Please design the lid over the dust bin of a robot vacuum cleaner. Heights are from the floor; y runs rearward from the body's centre.

It covers a circle of radius 135 mm behind a fixed front panel, whose straight edge lies at y -60.25 from z 76 to 79. The two should read as one disc. The deck below is at z 75 and carries the closed lid. The hinge axis is under the panel, at y -72, z 71, with one 3 mm steel pin per side; the deck has cradles for the pins, and beside them slots 11.2 wide at x ±94.7, from y -107.5 to -47.5, with free room down to z 47 close behind the axis.

The lid is opened by hand from the rear. It must stay open by itself while the owner lifts the bin out with both hands, and mustn't strike the panel on the way.

The hinge lies ahead of the seam, so the arms have to pass round the panel's edge. I give each a goose neck: a quarter ring about the axis, of radius 16 to 23.5 mm. The panel's upper corner is 14.2 mm from the axis, so the neck clears it by nearly 2 mm through the whole swing. A 4 mm spoke joins ring and pivot, and meets the panel's edge at 100 degrees. The lid then leans 10 degrees past upright and stays there.

The plate's own front edge passes the panel's upper corner more closely than the necks do, and the pins can shift 0.11 mm forward and 0.05 mm down in their cradles, which brings the edge 0.12 mm nearer. With a bevel that starts 0.6 mm below the top face and runs back 1.4 mm, the edge would come within 14.3 mm of the axis and clear the corner by only 0.1 mm: the lid could strike the panel. So the bevel under this edge starts at the top face and runs back 2 mm at the underside. The edge keeps 14.6 mm from the axis and clears the corner by 0.4 mm, of which the pins' play leaves 0.3 mm.

It is one ABS moulding, with a slide in each neck. The plate is 3 mm thick, and about 44,000 mm² × 3 mm × 1.05 g/cm³ makes 140 g. A low rib, 1.4 mm wide, follows the edge and rests on the deck. At the rear the underside is hollowed for a fingertip, and the top rises by 1 mm there to keep the skin thick enough. The pins press into the necks, which are 10.4 mm wide and run free in the slots.

The part in CadQuery (millimetres):

```python
"""Lid."""

import math
import cadquery as cq

WALL = 2.5
STEEP = 0.6  # draft of deep walls
FAR = 170  # beyond the body
HEIGHT = 80
DECK_Z = 75
LID_R, LID_Z, LID_T = 135, 79, 3
UNDER_LID = LID_Z - LID_T
LID_EDGE_Z = LID_Z - 0.6
LID_RIB_R, LID_RIB_Y, LID_RIB_T = 124.3, -43, 1.4
SEAM_Y, SEAM_GAP = -60, 0.5
HINGE_X, HINGE_Y, HINGE_Z = 94.7, -72, 71
NECK_W, NECK_IN, NECK_OUT, SPOKE_T = 10.4, 16, 23.5, 4
HINGE_PIN_D = 3
LID_OPEN = 100


def polar(radius, angle):
    return radius * math.cos(math.radians(angle)), radius * math.sin(math.radians(angle))


def top_disc():
    """The disc that lid and front panel share."""
    return (
        cq.Workplane("XZ")
        .polyline([(0, UNDER_LID), (LID_R - 0.03, UNDER_LID), (LID_R, LID_EDGE_Z), (LID_R - 0.1, LID_Z), (0, LID_Z)])
        .close()
        .revolve(360, (0, 0, 0), (0, 1, 0))
        .faces(">Z")
        .edges("%CIRCLE")
        .fillet(0.5)
    )


def field(inset):
    """The area inside the lid's rib, from the deck to the lid."""
    height = UNDER_LID - DECK_Z
    base = cq.Workplane("XY", origin=(0, 0, DECK_Z))
    front = LID_RIB_Y + inset
    half = base.center(0, (front + FAR) / 2).rect(2 * FAR, FAR - front).extrude(height)
    notch = base.center(0, 144).slot2D(80 + 2 * inset, 28 + 2 * inset, 90).extrude(height)
    return base.circle(LID_RIB_R - inset).extrude(height).intersect(half).cut(notch)


def lid_arm():
    """The left goose neck; its spoke meets the front panel's edge when the lid is open."""
    edge = cq.Vector(SEAM_Y - SEAM_GAP / 2 - HINGE_Y, UNDER_LID - HINGE_Z, 0)
    spoke = math.degrees(math.atan2(edge.y, edge.x) - math.asin(SPOKE_T / 2 / edge.Length)) - LID_OPEN
    width = 12
    spread = width * math.tan(math.radians(STEEP))
    pivot = cq.Workplane("YZ", origin=(HINGE_X - width / 2, HINGE_Y, HINGE_Z))
    along_spoke = pivot.transformed(rotate=(0, 0, spoke)).center((NECK_OUT + 1) / 2, 0)

    bow = pivot.polyline([(0, 0), polar(40, spoke), (40, -40), (40, 0)]).close().extrude(width)
    root = (
        pivot.polyline(
            [
                (12, 0),
                (NECK_OUT, 0),
                (NECK_OUT + 0.3, LID_EDGE_Z - HINGE_Z - 0.6),
                (NECK_IN - 1.5, LID_EDGE_Z - HINGE_Z - 0.6),
            ]
        )
        .close()
        .extrude(width)
    )
    arm = along_spoke.rect(NECK_OUT + 1, SPOKE_T).extrude(width)

    grooves = (
        cq.Workplane("XY", origin=(HINGE_X, HINGE_Y + 22, 45))
        .pushPoints([(-2.1, 0), (2.1, 0)])
        .rect(2.6, 40)
        .extrude(UNDER_LID - 0.2 - 45, taper=STEEP)
        .cut(pivot.circle(NECK_IN + WALL).extrude(width))
        .cut(pivot.center((NECK_IN + WALL) / 2, 5).rect(NECK_IN + WALL, 10).extrude(width))
    )

    # the recess narrows towards the inside, around the spoke and the hub
    recess = (
        cq.Workplane("YZ", origin=(HINGE_X + width / 2, HINGE_Y, HINGE_Z))
        .circle(NECK_IN + 0.1)
        .extrude(-width, taper=STEEP)
        .cut(along_spoke.rect(NECK_OUT + 1, SPOKE_T + 2 * spread).extrude(width, taper=STEEP))
        .cut(pivot.circle(7 / 2 + spread).extrude(width, taper=STEEP))
    )

    return (
        bow.union(arm)
        .intersect(pivot.circle(NECK_OUT).extrude(width))
        .union(root)
        .cut(recess)
        .union(pivot.circle(7.2 / 2).extrude(width, taper=STEEP))
        .intersect(
            cq.Workplane("XY", origin=(HINGE_X, HINGE_Y, LID_Z)).rect(NECK_W, 80).extrude(45 - LID_Z, taper=STEEP)
        )
        .cut(grooves)
        .cut(pivot.circle((HINGE_PIN_D - 0.05) / 2).extrude(width))
    )


seam = SEAM_Y + SEAM_GAP / 2
bevel = 2  # from the top face to the underside, so that the front edge clears the panel's corner as it swings
lift = cq.Plane(origin=(0, LID_R, HEIGHT - 40), xDir=(1, 0, 0), normal=(0, 1, 0.08))

# the edge rises over the finger's recess
bulge = (
    cq.Workplane(lift)
    .workplane(offset=-20)
    .circle(40)
    .extrude(25)
    .intersect(cq.Workplane("XY", origin=(0, 0, LID_Z - 0.5)).circle(LID_R - 0.7).extrude(HEIGHT + 1 - LID_Z + 0.5))
)
finger = cq.Workplane(lift).workplane(offset=-25).circle(76.2 / 2).extrude(35)
behind_seam = (
    cq.Workplane("YZ")
    .polyline([(seam + bevel, UNDER_LID), (FAR, UNDER_LID), (FAR, LID_Z + LID_T), (seam - bevel, LID_Z + LID_T)])
    .close()
    .extrude(FAR, both=True)
)
rib = field(0).cut(field(LID_RIB_T))
arm = lid_arm()

lid = top_disc().union(bulge).cut(finger).intersect(behind_seam).union(rib).union(arm).union(arm.mirror("YZ"))

result = lid
```
